A lobby robot of up to 60 kg has a small leading wheel under the front of its base. Design the part that holds one end of that wheel's axle; a second one holds the other end.

- The wheel is 100 mm in diameter and 37 mm wide. It turns on a sleeve 48 mm long with an 8.1 mm bore, centred on the robot's middle plane.
- The axle's centre line lies 20 mm below the underside of the base plate, which is 6 mm steel. The wheel rises through a slot in the plate, 43 mm wide.
- When the robot rocks forward the wheel takes its whole weight: 300 N upward at each end. Climbing a sill adds 65 N rearward at each end.
- Nothing may hang lower than 20 mm above the floor; the axle is 50 mm above it.
- Wheel and holders come off from below.
- 400 a year, indoors, on floors that are mopped.

The load goes straight up into a plate close above the axle, so a simple angle is enough: 3 mm DC01 sheet, laser cut, bent once and zinc plated against mop water.

The leg's outer face bears on the end of the sleeve, and an M8 bolt through an 8.2 mm hole clamps both legs against it. The foot turns away from the wheel, because turned inward it would lie in the wheel's slot. Two M5 screws, 24 mm apart, hold it from below.

The leg's middle stands 4.5 mm inside the start of the flat foot. So 300 N bends the sheet with 1.35 N m, and over a section 44 mm wide that is about 20 MPa. The same width keeps the bracket stiff against the rearward push.

The leg ends 12 mm below the bolt's centre with 12 mm corner radii, 38 mm above the floor.

CAD program (CadQuery, mm):

```python
"""Nose bracket, drawn upside down: z = 0 is the foot's face against the base plate, and the leg, which hangs down on the robot, points up. The wheel is on the +y side."""

import cadquery as cq

CLEAR = {3: 3.4, 4: 4.5, 5: 5.5, 6: 6.6, 8: 8.2}  # clearance hole for each thread size
PLATE_Z = 70
NOSE_D = 100
NOSE_BRACKET, NOSE_BRACKET_T, NOSE_FOOT_SCREW = (44, 28, 26), 3, (12, -19)  # width, foot, leg
SIDES = (1, -1)

NOSE_FOOT_HOLES = [(s * NOSE_FOOT_SCREW[0], NOSE_FOOT_SCREW[1]) for s in SIDES]


def nose_bracket():
    wide, foot, high = NOSE_BRACKET
    t = NOSE_BRACKET_T
    bend = 2 * t  # outer radius of the fold; the inner radius is t
    top = bend + high
    return (
        cq.Workplane("YZ")
        .moveTo(-foot, 0)
        .lineTo(0, 0)
        .tangentArcPoint((bend, bend), relative=False)
        .lineTo(bend, top)
        .lineTo(t, top)
        .lineTo(t, bend)
        .tangentArcPoint((0, t), relative=False)
        .lineTo(-foot, t)
        .close()
        .extrude(wide / 2, both=True)
        .edges("|Z and <Y")
        .fillet(4)
        .edges("|Y and >Z")
        .fillet(12)
        .copyWorkplane(cq.Workplane("XY"))
        .pushPoints(NOSE_FOOT_HOLES)
        .circle(CLEAR[5] / 2)
        .cutThruAll()
        .copyWorkplane(cq.Workplane("XZ"))
        .pushPoints([(0, PLATE_Z - NOSE_D / 2)])
        .circle(CLEAR[8] / 2)
        .cutThruAll()
    )


result = nose_bracket()
```
